Core of a small crawler wheel, to which a larger wheel can be bolted. Distances in mm run outward from the hub's inner face.

- Axle: 17 mm, ending at 16, with a 5 x 5 x 14 key at 1 to 15 that stands 2 proud. A 36 mm collar backs the inner face.
- An M8 screw (head 14 x 4.4) and a washer 20 x 3 must clamp the hub to that collar.
- A rubber tread, 130 across and 26 wide, is moulded onto the hub.
- Large wheel's adapter: foot 48 across at 26, with a spigot of 21.96, 3 long and bored 16, and four M5 screws on a 32 mm circle.
- The small wheel must stay fixed when the large one comes off.
- Torque 17.5 N m; 230 N radial load at 74.5.
- Sewage and grit.
- Need: 800 a year.

Each wheel needs a fixing of its own, so the axle's screw has to disappear under the adapter. The hub is turned from 6061, and a well 22 mm wide and 9.5 mm deep takes washer and screw head. The well's mouth also centres the adapter's spigot, and the head stands inside the spigot's bore.

The web under the washer is 16.5 mm long, half a millimetre more than the axle, so the screw presses the hub on its collar. At peak torque the broached keyway takes 17.5/0.0085 = 2,060 N on 2 × 9 mm, or 114 MPa, which 6061-T6 bears.

Four M5 threads, used for 8 mm, sit in a boss 44 mm across. At the inner end a disc 84 mm wide and 4 mm thick gives the rubber an edge and a face to bond to.

The model, in FreeCAD:

```python
"""Pipe wheel hub."""

import FreeCAD as App
import Part
from FreeCAD import Vector
from math import cos, radians, sin

AXLE_END = 89
WHEEL_KEY = (5, 14, 81)
PIPE_WHEEL_Y0 = 73
PIPE_WHEEL_Y1 = 99
PIPE_PLATE_R = 42
PIPE_PLATE_T = 4
PIPE_HUB_R = 22
PIPE_HUB_WEB = AXLE_END + 0.5
PIPE_HUB_WELL = 22
ADAPTER_SCREW_R = 16
PITCH = {2: 0.4, 2.5: 0.45, 3: 0.5, 4: 0.7, 5: 0.8, 6: 1, 8: 1.25, 10: 1, 12: 1.5}
Z = Vector(0, 0, 1)


def turned(points):
    """Revolves a profile of (radius, length) about Z."""
    corners = [Vector(r, 0, z) for r, z in points]
    face = Part.Face(Part.makePolygon(corners + corners[:1]))
    return face.revolve(Vector(), Z, 360)


def at_z(z, points):
    return [Vector(x, y, z) for x, y in points]


def holes(places, way, d, depth):
    """Holes into a face that looks along way."""
    return [Part.makeCylinder(d / 2, depth, place, way * -1) for place in places]


def tapped(places, way, size, engaged):
    """Blind threads for screws that enter by engaged, with run-out and core hole below."""
    thread = round(engaged + 1.6 * PITCH[size] + 0.05, 1)
    core = round(thread + 1.6 * PITCH[size] + 0.05, 1)
    return holes(places, way, size, thread) + holes(places, way, size - PITCH[size], core)


def keyway(width, bore, length):
    """DIN 6885 keyway of a hub, toward +x."""
    depth = bore / 2 + {2: 1, 4: 1.8, 5: 2.3}[width]
    return Part.makeBox(depth, width, length, Vector(0, -width / 2, 0))


def polar(r, angle):
    return r * cos(radians(angle)), r * sin(radians(angle))


def adapter_screws():
    return [polar(ADAPTER_SCREW_R, a) for a in range(45, 360, 90)]


length, web, well = PIPE_WHEEL_Y1 - PIPE_WHEEL_Y0, PIPE_HUB_WEB - PIPE_WHEEL_Y0, PIPE_HUB_WELL / 2
chamfer = 0.5
hub = turned([
    (8.5, chamfer),
    (8.5 + chamfer, 0),
    (PIPE_PLATE_R, 0),
    (PIPE_PLATE_R, PIPE_PLATE_T),
    (PIPE_HUB_R, PIPE_PLATE_T),
    (PIPE_HUB_R, length - chamfer),
    (PIPE_HUB_R - chamfer, length),
    (well + chamfer, length),
    (well, length - chamfer),
    (well, web),
    (8.5, web),
])
hub = hub.cut(keyway(WHEEL_KEY[0], 17, length))
for hole in tapped(at_z(length, adapter_screws()), Z, 5, 8):
    hub = hub.cut(hole)

result = hub.removeSplitter()
Part.show(result)
```
